Each finger of a prosthetic hand hinges on this part, which is fixed to the palm's frame and also closes the top of the finger's drive. From the knuckle axis (y toward the palm, z toward the fingertip), the frame's face lies at y −6.5 and takes M2 screws, the drive's 8 mm bore is centred on y 1 and ends at z −11.5, and a 4 mm roller, 4 mm long, with its lower end at z −10.5 brings up to 775 N upward; a bush 2 mm long, pressed in below the roller, keeps it there and guides the tip of the drive's screw. The finger's cheeks stand at x ±5.4 on a 3 mm pin and swing 80°; when straight, two feet (x 3.3 to 5.4, y −3.4 to −6.3) land at z −1.5 with 1,160 N, and a 1.5 mm link pulls with 485 N on a 2 mm pin at y −3.2, z 4.8. Sweat reaches it, and 4,000 are needed a year.

At 4,000 a year, a boss, two ears and a stepped shoulder are too much to mill from solid. I cast the fork in A356 by the lost-wax process and treat it to T6. The frame face, drive seat and pilot carry stock for milling; the bores are reamed. Left bare, the fork would pit in sweat where it touches the bronze bushes and the steel link pin. So it gets 10 µm of sealed anodising after machining. The film closes a bore by up to 0.01 mm, which would tighten the press fits, so the bores are reamed 0.01 mm larger than in the model below, which shows them finished. The threads are plugged in the bath and stay bare; threadlocker on the screws keeps the sweat out of them.

- The body is 10.4 mm wide, with sunk seats for a flanged bush at each end of the pin.
- The feet meet the shoulder on about 11 mm², which gives 105 MPa.
- Two ears, each 2.25 mm thick, hold the link's pin: 485 / (2 × 2.25 × 2) = 54 MPa.
- The roller stands on the floor of a 4.05 mm bore, at 775 / 12.6 = 62 MPa. 4.5 mm of metal remain between that floor and the bushes' bore.
- A 7.96 mm pilot, 1.2 mm long, centres the fork in the drive.
- Two M2 threads, 4.4 mm deep, pull it to the frame.

The part in CadQuery (millimetres):

```python
"""Knuckle fork."""

import math
import cadquery as cq


def polar(r, angle):
    return r * math.cos(math.radians(angle)), r * math.sin(math.radians(angle))


BUSH_D = 4
LINK_PIN_D = 2
PRESS = 0.02
LEAD_IN = 0.3
BUSH_SUNK = 0.3
BUSH_SEAT_D = 6.6
SHOULDER_Z = -1.5  # where the straight finger stands on its fork
SLOT_X = 0.85
ANCHOR = polar(5.8, 124)  # the coupling link's pin in the fork
SCREW_Y, BACK_Y, BORE_D = 1, -6.5, 8
FORK_X, FORK_BOSS_R, FORK_EAR_X, FORK_EAR_R, FORK_SEAT, FORK_PILOT, FORK_FRONT = 5.2, 3.1, 3.1, 2.3, -11.5, 1.2, 4.5
FORK_SCREWS = [(-2.3, -8.8), (2.3, -8.8)]
THRUST_PAD = (4, 4)
PAD_BORE_D = 4.05
TIP_BUSH_L = 2
TIP_BUSH_SUNK = 0.2
PILOT_Z = FORK_SEAT - FORK_PILOT
SCREW_TIP = PILOT_Z + TIP_BUSH_SUNK + TIP_BUSH_L
TAP_DRILL = {2: 1.6}

# body: the front face runs up tangent to the boss
front_top = (FORK_FRONT, -6.2)
front_way = math.degrees(math.atan2(front_top[1], front_top[0]) + math.acos(FORK_BOSS_R / math.hypot(*front_top)))
fork = (
    cq.Workplane("YZ")
    .moveTo(BACK_Y, FORK_SEAT)
    .lineTo(FORK_FRONT, FORK_SEAT)
    .lineTo(*front_top)
    .lineTo(*polar(FORK_BOSS_R, front_way))
    .threePointArc((0, FORK_BOSS_R), (-FORK_BOSS_R, 0))
    .lineTo(-FORK_BOSS_R, SHOULDER_Z)
    .lineTo(BACK_Y, SHOULDER_Z)
    .close()
    .extrude(FORK_X, both=True)
)

# ears for the coupling link's pin
root_r = FORK_BOSS_R - 0.1
way = math.degrees(math.atan2(ANCHOR[1], ANCHOR[0]))
spread = math.degrees(math.acos((root_r - FORK_EAR_R) / math.hypot(*ANCHOR)))


def on_ear(angle):
    u, v = polar(FORK_EAR_R, angle)
    return ANCHOR[0] + u, ANCHOR[1] + v


ears = (
    cq.Workplane("YZ")
    .workplane(offset=SLOT_X)
    .moveTo(*polar(root_r, way - spread))
    .lineTo(*on_ear(way - spread))
    .threePointArc(on_ear(way), on_ear(way + spread))
    .lineTo(*polar(root_r, way + spread))
    .threePointArc(polar(root_r, way + 180), polar(root_r, way - spread))
    .close()
    .extrude(FORK_EAR_X - SLOT_X)
    .mirror("YZ", union=True)
)
fork = fork.union(ears)

# pilot in the drive's bore; its end stops the drive's sliding carriage at the top of its stroke
pilot = (
    cq.Workplane("XY", origin=(0, SCREW_Y, PILOT_Z))
    .circle(BORE_D / 2 - 0.02)
    .extrude(FORK_PILOT)
    .faces("<Z")
    .edges()
    .chamfer(0.3)
)
pilot = pilot.cut(
    cq.Workplane("XY")
    .box(2 * FORK_X, 4, 4, centered=(True, False, True))
    .translate((0, FORK_FRONT, PILOT_Z))
)
fork = fork.union(pilot)

# bush seats, reamed in line, for a bush from each side
half = FORK_X - BUSH_SUNK
seats = (
    cq.Workplane("YZ")
    .workplane(offset=half)
    .circle(BUSH_SEAT_D / 2)
    .extrude(2)
    .mirror("YZ", union=True)
)
fork = fork.cut(seats)
for plane, x in (("YZ", half), ("ZY", -half)):
    fork = fork.copyWorkplane(cq.Workplane(plane, origin=(x, 0, 0))).cskHole(BUSH_D, BUSH_D + 2 * LEAD_IN, 90)

# seat of the thrust pad
floor = SCREW_TIP + THRUST_PAD[1]
fork = fork.copyWorkplane(cq.Workplane("YX", origin=(0, SCREW_Y, PILOT_Z))).cskHole(
    PAD_BORE_D, PAD_BORE_D + 2 * LEAD_IN, 90, depth=floor - PILOT_Z
)

# link pin
pin_d = LINK_PIN_D - PRESS
fork = fork.copyWorkplane(cq.Workplane("YZ", origin=(FORK_EAR_X, *ANCHOR))).cskHole(
    pin_d, round(pin_d + 2 * LEAD_IN, 1), 90
)

# tapped holes in the back: the thread, then the drill with its point
mouth, r = 2 / 2, TAP_DRILL[2] / 2
thread, deep = BACK_Y + 4.4, BACK_Y + 5
screw = (
    cq.Workplane("XY")
    .polyline([(0, BACK_Y - 1), (mouth, BACK_Y - 1), (mouth, thread), (r, thread), (r, deep), (0, deep + 0.6 * r)])
    .close()
    .revolve(360, (0, 0, 0), (0, 1, 0))
)
for x, z in FORK_SCREWS:
    fork = fork.cut(screw.translate((x, 0, z)))

result = fork  # finished sizes: before the 10 µm of anodising, the bores are reamed 0.01 larger
```
